- The hitch frame is a Y upside down: a mast with two sloping legs. Implement draft twists the legs, and this part takes that twist. One goes under each leg.
- Datum: the lower pivot axis at the frame's middle; x outward, y forward, z up.
- Mast side: a flat face at x = 50.
- Foot side: a flat plate whose inner face is at x = 273, from z = 24 down to −32.
- Leg plate: 4 mm thick, its middle running from (52, 132) to (275, 24) in x and z, its front edge at y = 40.
- Keep clear: a pivot tube of 15 mm radius round the datum axis, and a link that reaches z = 40 out to x = 158.
- Torque along the leg: 264 N m, from 1 kN at the soil.
- Quantity: 200 a year. Outdoors.

Torsion calls for a closed section. I take 30 × 20 mm rectangular tube with a 3 mm wall. The area inside its wall's middle line is 27 × 17 = 459 mm², so the shear is 264,000 / (2 × 459 × 3) = 96 MPa. Slit open, the same tube would have about one thirty-sixth of its stiffness.

S355 tube of this size is stock, so the part is only sawn. The leg slopes at 25.8°, and both ends are mitred to that angle so that they stand flat against mast and foot. It is 246 mm long on its axis, which leaves 1.5 mm at the foot for fit-up before welding.

The 20 mm side lies fore and aft. With its front flush with the leg's edge, the tube starts at y = 20 and passes the pivot tube by 5 mm.

The part in CadQuery (millimetres):

```python
"""Y brace."""

import cadquery as cq
from math import atan2, cos, degrees, radians, tan

TUBE_WALL = 3
TUBE_R = TUBE_WALL + 1
MAST_HALF = 50
FOOT_HALF = 273
SHOULDER_Z = 132
HIP_Z = 24
BRACE = (20, 30)
BRACE_GAP = 1.5
LEG_SLOPE = degrees(atan2(SHOULDER_Z - HIP_Z, FOOT_HALF - MAST_HALF))
BRACE_L = (FOOT_HALF - BRACE_GAP - MAST_HALF) / cos(radians(LEG_SLOPE))


def make_y_brace():
    """Rectangular tube along z, mitred to stand between mast and foot.

    Origin on the tube's axis at its mast end, not on the lower pivot: z runs down the leg, x away from the leg plate, y fore and aft.
    """
    skew = BRACE[1] * tan(radians(LEG_SLOPE))
    bore = (
        cq.Workplane("XY")
        .rect(BRACE[1] - 2 * TUBE_WALL, BRACE[0] - 2 * TUBE_WALL)
        .extrude(2 * BRACE_L, both=True)
        .edges("|Z")
        .fillet(1)
    )
    mitre = (
        cq.Workplane("XZ")
        .polyline([(-BRACE[1], -skew), (BRACE[1], skew), (BRACE[1], BRACE_L + skew), (-BRACE[1], BRACE_L - skew)])
        .close()
        .extrude(BRACE[0], both=True)
    )
    return (
        cq.Workplane("XY")
        .rect(BRACE[1], BRACE[0])
        .extrude(2 * BRACE_L, both=True)
        .edges("|Z")
        .fillet(TUBE_R)
        .cut(bore)
        .intersect(mitre)
    )


result = make_y_brace()
```
